In a robot's wrist, a servo motor sits inside an aluminium housing and a reducer stands in front of it; this piece goes between them, holds both on one axis and closes the reducer's oil room. From the housing's front face, which is 192 mm across with a 154 mm pilot bore, the motor's face lies 8 mm inside (95 mm pilot, four M8 screws on 130 mm), and the rear of the reducer's flange lies 34 mm outside, with its body reaching 25 mm back from there, 150 mm across for the first 20 mm and at most 136 mm behind that. The reducer's eight M8 screws on a 167 mm circle run on into the housing and pass up to 3 kN m of bending, and oil must be filled and drained with everything in place. 150 a year.

Three pilots on one axis call for turning. I use hollow C45 bar, which saves boring out the middle, and blacken it.

On the housing side a spigot of 154 mm, 8 mm long, enters the pilot bore, and its end face is the motor's seat. The web behind is 16 mm thick, with a 95 mm bore for the motor's pilot and four M8 threads. These run through into the oil, outside the O-ring in the motor's face, so their screws are set in sealing thread-locker. On the other side, a 150 mm bore, 26 mm deep, takes the reducer's body with 1 mm left at its end.

The outside is 192 mm, flush with the housing. The eight long screws pass through 9 mm holes and clamp reducer, plate and housing together. At 3 kN m the hardest pulled sees 4 × 3,000 / (8 × 0.167) = 9 kN, well within an M8's preload at class 12.9.

Two M10 × 1 oil ports lie opposite each other, between the screws, and open just above the web, where the reducer's body is narrower. An 8 mm reamed seat in the rim serves for calibration.

The model, in CadQuery:

```python
"""Motor plate. Its axis is z, toward the reducer; the housing's front face lies at z = 91."""

import cadquery as cq

LEAD_IN = 0.8
PLAY = 0.06  # off a spigot
MOTOR_PILOT, MOTOR_CIRCLE = 95, 130
REDUCER_BODY_D, REDUCER_WIDTH = 150, 70
CASE_CIRCLE, CASE_COUNT = 167, 8
TAPER_PLUG = (10, 1, 8)  # DIN 906 M10 x 1
TILT_R = 96
OUT_6 = 170
TILT_FACE, MOTOR_6_SEAT = 91, 83
TILT_PILOT = 154
CASE_6_SEAT = OUT_6 - 45

bore_r = MOTOR_PILOT / 2
spigot_r = (TILT_PILOT - PLAY) / 2
body_r = REDUCER_BODY_D / 2
floor = OUT_6 - REDUCER_WIDTH - 1

MOTOR_PLATE = [
    (bore_r, MOTOR_6_SEAT + LEAD_IN),
    (bore_r + LEAD_IN, MOTOR_6_SEAT),
    (spigot_r - LEAD_IN, MOTOR_6_SEAT),
    (spigot_r, MOTOR_6_SEAT + LEAD_IN),
    (spigot_r, TILT_FACE),
    (TILT_R - 0.5, TILT_FACE),
    (TILT_R, TILT_FACE + 0.5),
    (TILT_R, CASE_6_SEAT - 3),
    (TILT_R - 3, CASE_6_SEAT),
    (body_r + LEAD_IN, CASE_6_SEAT),
    (body_r, CASE_6_SEAT - LEAD_IN),
    (body_r, floor),
    (bore_r, floor),
]

part = cq.Workplane("XZ").polyline(MOTOR_PLATE).close().revolve(360, (0, 0, 0), (0, 1, 0))

# The bolt circles' holes straddle the axes.
case_holes = (
    cq.Workplane("XY", origin=(0, 0, TILT_FACE))
    .polarArray(CASE_CIRCLE / 2, 180 / CASE_COUNT, 360, CASE_COUNT)
    .circle(9 / 2)
    .extrude(CASE_6_SEAT - TILT_FACE)
)
motor_holes = (
    cq.Workplane("XY", origin=(0, 0, MOTOR_6_SEAT))
    .polarArray(MOTOR_CIRCLE / 2, 45, 360, 4)
    .circle(8 / 2)
    .extrude(16 + 2 * 1.25)
)
part = part.cut(case_holes).cut(motor_holes)

# Oil ports. A thread's core hole runs three pitches deeper.
thread, pitch = TAPER_PLUG[:2]
for side in (1, -1):
    for d, depth in ((thread, 11), (thread - pitch, 11 + 3 * pitch), (6, 25)):
        port = (
            cq.Workplane("XZ", origin=(0, side * TILT_R, OUT_6 - REDUCER_WIDTH + 3))
            .circle(d / 2)
            .extrude(side * depth)
        )
        part = part.cut(port)

# Calibration seat, on the rim's +Y side, which the wrist leaves open
zero_seat = cq.Workplane("XZ", origin=(0, TILT_R + 1, 116)).circle(8 / 2).extrude(11)

result = part.cut(zero_seat)
```
